This weather cover closes the front of a field robot over its electronics, and 100 a year are needed. Heights are from the deck, lengths from the middle axle. Behind it, a fixed cover of 375 × 225 mm section, with 4 mm outside corners, starts along a slanting edge from 80 mm behind at the deck to 293 mm behind at the roof. In front, a nose band with its top at 85 mm stands 487 mm ahead; beyond 108 mm to either side it sweeps back by 18 degrees, and its top rises to 112 mm at the sides. It is welded to this part. The operator needs a display behind a 205 × 117 mm opening, a 19 mm power button with a 22 mm head below it and a 22 mm stop button, all at the front. An 80 kg load rests on four 14 mm bosses, 150 mm to either side, 320 mm ahead and 200 mm behind; cross tubes under the roof carry them, and the part's sides take the load down. Equipment inside is 330 mm wide and 190 mm high.

Rain and a matching rear cover call for a smooth shell with few seams. I fold roof, both sides and a sloping front from one laser-cut blank of 1.5 mm DC01, which bends and welds well and needs no tooling at 100 a year. Inside radii are 2.5 mm, to match the cover. The front is folded first, then the sides close on it, and the corner seams are welded shut.

A vertical front would have only 140 mm above the nose band. The display's opening and the power button's head need 139 mm with nothing between them. Leaning it back by 43 degrees from vertical gives about 191 mm along the slope, and faces the display up toward a standing operator.

The rear edges slant to follow the cover, 1 mm ahead of it. Four 14 mm holes let the bosses end flush, so the load goes into the cross tubes and not into the thin roof.

The model, in build123d:

```python
"""Hood. Roof, both sides and the sloping facet, folded from one blank. The facet's seams and corner reliefs are TIG-welded shut; they are drawn open"""

import math
from build123d import *

SKIN, SKIN_R = 1.5, 2.5
EDGE_BREAK = 0.3  # brushed onto the cut edges of outside sheets that are too large for the tumbler
HOOD_X, HOOD_H, BROW_Y, LEAN = 187.5, 225, -355, 43
NOSE_Y, NOSE_X, NOSE_SWEEP = -487, 108, 18
SEAM_LOW = 79
SEAM_HIGH = 292
HOOD_IN, SKIN_OUT = HOOD_X - SKIN, SKIN + SKIN_R
BOWS = 5
BOW_STEP = 130
BOWS_Y = -60
BOSS_D = 14
BOSS_SPAN = 300
DISPLAY_AT, DISPLAY_W, DISPLAY_H = 95, 205, 117
BUTTON_AT = 176
BUTTON_HOLE = 19.2
STOP_X = 158
STOP_DOWN = 33
STOP_HOLE = 22.3


def sin(degrees):
    return math.sin(math.radians(degrees))


def cos(degrees):
    return math.cos(math.radians(degrees))


def tan(degrees):
    return math.tan(math.radians(degrees))


def in_row(count, step):
    return [(k - (count - 1) / 2) * step for k in range(count)]


def at_corners(width, height):
    return [(x, y) for x in in_row(2, width) for y in in_row(2, height)]


ROOF_BOSSES = [(x, BOWS_Y + y) for x, y in at_corners(BOSS_SPAN, (BOWS - 1) * BOW_STEP)]


def both_sides(half):
    """The whole outline from its right half."""
    return [*half, *[(-x, y) for x, y in reversed(half)]]


def outline(points, plane=Plane.XY):
    with BuildSketch(plane) as sketch:
        Polygon(*points, align=None)
    return sketch.sketch


def folded(line, thickness, radius, plane):
    """Section of a folded sheet. One face follows the line, and the metal lies to its left."""
    points = [Vector(p) for p in line]
    ways = [(b - a).normalized() for a, b in zip(points, points[1:])]
    lefts = [Vector(-way.Y, way.X) for way in ways]
    other = [p + (a + b) * (thickness / (1 + a.dot(b))) for p, a, b in zip(points, [lefts[0], *lefts], [*lefts, lefts[-1]])]
    with BuildSketch(plane) as section:
        Polygon(*points, *reversed(other), align=None)
        for near, far, a, b in zip(points[1:], other[1:], ways, ways[1:]):
            outer, inner = (near, far) if a.cross(b).Z > 0 else (far, near)
            fillet(section.vertices().sort_by_distance(outer)[0], radius + thickness)
            fillet(section.vertices().sort_by_distance(inner)[0], radius)
    return section.sketch


def cut_edges(sheet, thickness):
    """Where the two faces of a sheet meet its cut sides."""
    normals = {}
    for face in sheet.faces():
        for edge in face.edges():
            normals.setdefault(edge, []).append(face.normal_at(edge @ 0.5))
    return ShapeList(edge for edge, ways in normals.items() if ways[0].dot(ways[-1]) < 0.5 and abs(edge.length - thickness) > 0.01)


FACET = Plane((0, BROW_Y, HOOD_H), (1, 0, 0), (0, -cos(LEAN), sin(LEAN)))
EAVE = HOOD_H - SKIN_OUT
SEAM_TOP = EAVE - 0.5  # from here the seam runs square into the fold
HOOD_LINE = [(HOOD_X, 0), (HOOD_X, HOOD_H), (-HOOD_X, HOOD_H), (-HOOD_X, 0)]


def facet_height(y):
    return HOOD_H - (BROW_Y - y) / tan(LEAN)


def nose_corner(setback):
    """Where the front meets a swept corner, so far behind the outer face."""
    return Vector(NOSE_X - setback * tan(NOSE_SWEEP / 2), NOSE_Y + setback)


def nose_y(x, setback=0):
    return nose_corner(setback).Y + (x - nose_corner(setback).X) * tan(NOSE_SWEEP)


brushed = True

brow = BROW_Y + SKIN_OUT * tan((90 - LEAN) / 2)
front, edge, relief = nose_y(HOOD_IN), HOOD_IN - 0.2, 6
side = [(front, 0), (SEAM_LOW, 0), (SEAM_HIGH, SEAM_TOP), (SEAM_HIGH, HOOD_H), (brow + 1, HOOD_H), (brow + 1, EAVE - 1),
        (BROW_Y - (SKIN_OUT + 1) * tan(LEAN), EAVE - 1), (front, facet_height(front))]
fold = [(brow + 5, HOOD_H), (BROW_Y, HOOD_H), (BROW_Y - relief * sin(LEAN), HOOD_H - relief * cos(LEAN))]
facet = [(x, (nose_y(x, SKIN) - BROW_Y) / sin(LEAN)) for x in (nose_corner(SKIN).X, edge)] + [(edge, -relief)]
with BuildPart() as hood:
    extrude(folded(HOOD_LINE, SKIN, SKIN_R, Plane.XZ.offset(-SEAM_HIGH)), SEAM_HIGH - NOSE_Y)
    extrude(outline(side, Plane.YZ), HOOD_X, both=True, mode=Mode.INTERSECT)
    extrude(folded(fold, SKIN, SKIN_R, Plane.YZ), HOOD_X - SKIN_OUT - 0.5, both=True)
    extrude(outline(both_sides(facet), FACET), -SKIN)
    with BuildSketch(FACET):
        with Locations((0, -DISPLAY_AT)):
            RectangleRounded(DISPLAY_W, DISPLAY_H, 2)
        with Locations((0, -BUTTON_AT)):
            Circle(BUTTON_HOLE / 2)
        with Locations((STOP_X, -STOP_DOWN)):
            Circle(STOP_HOLE / 2)
    extrude(amount=-SKIN, mode=Mode.SUBTRACT)
    with Locations([(x, y, HOOD_H) for x, y in ROOF_BOSSES]):
        Hole(BOSS_D / 2, SKIN)
    if brushed:  # all but the roots of the welds along the facet and the nose
        chamfer(cut_edges(hood.part, SKIN).filter_by(lambda e: e.center().Y > BROW_Y or abs(abs(e.center().X) - HOOD_IN) > EDGE_BREAK), EDGE_BREAK)

result = hood.part
```
